Between neighbouring stator discs of a vacuum pump we need a ring that sets their distance and keeps them centred. Five go into each pump, 3,000 a year.

Take the upper face of the lower disc as zero. The next disc's underside lies at 7.5 mm. Each disc is 0.5 mm sheet, split into two loose halves that slide in from the sides, and measures 118.8 mm across when closed. Its vanes and their cut-outs end at 113.5 mm diameter.

Under the lower disc stands a part with a register 118.86 mm across and at least 2 mm high. The ring above this one has a lip 119 mm inside that reaches down to 6.2 mm.

Rotor blades 112 mm across spin inside, growing by 0.12 mm at the tips. The housing's bore is 122 mm. Everything is in clean high vacuum and clamped from above.

The ring does three jobs: it spaces the discs, shuts in their loose halves and centres the stack. A plain ring would do only the first.

So its lower edge has a lip, 119 mm inside and 1.8 mm deep. It passes round the 0.5 mm sheet and nests 1.3 mm over the register below, with 0.07 mm play on the radius. The lip's tip stays at least 0.7 mm clear of the shoulder, so the clamping force always goes through the sheet. At the top, a register 118.86 mm across and 2 mm high takes the next ring's lip in the same way.

The bore is 113.6 mm: 0.8 mm from the blade tips, yet just outside the vanes' cut-outs, so it pinches a full rim. The outside is 121.86 mm, which slides into the housing.

I turn it from thick 6061-T6 tube. The two faces 7.5 mm apart must be parallel, since errors add up along the stack.

CAD program (OpenSCAD, mm):

```openscad
// Short spacer.

$fn = 360;

EDGE = 0.4;
STACK_R = 61;
STACK_PLAY = 0.07;
SPACER_R = 56.8;
SHEET = 0.5;
// each spacer's lip rings the stator halves and nests on the piece below
LIP_R = 59.5;
LIP_H = 1.8;
REBATE_H = 2;
SHORT_PITCH = 8;
SPACER_OUT = STACK_R - STACK_PLAY;
REBATE_R = LIP_R - STACK_PLAY;

// From a spacer's top to its lip; z is 0 on the face that it stands on.
function spacer_outside(height, rebate_r = REBATE_R, rebate_h = REBATE_H) = [
    [rebate_r, height],
    [rebate_r, height - rebate_h],
    [SPACER_OUT, height - rebate_h],
    [SPACER_OUT, -LIP_H]
];

SHORT_SPACER = spacer_outside(SHORT_PITCH - SHEET);
SPACER_LIP = [
    [LIP_R + EDGE, -LIP_H],
    [LIP_R, EDGE - LIP_H],
    [LIP_R, 0],
    [SPACER_R, 0]
];

module turned(profile) {
    rotate_extrude()
        polygon(profile);
}

turned(concat([[SPACER_R, SHORT_SPACER[0][1]]], SHORT_SPACER, SPACER_LIP));
```
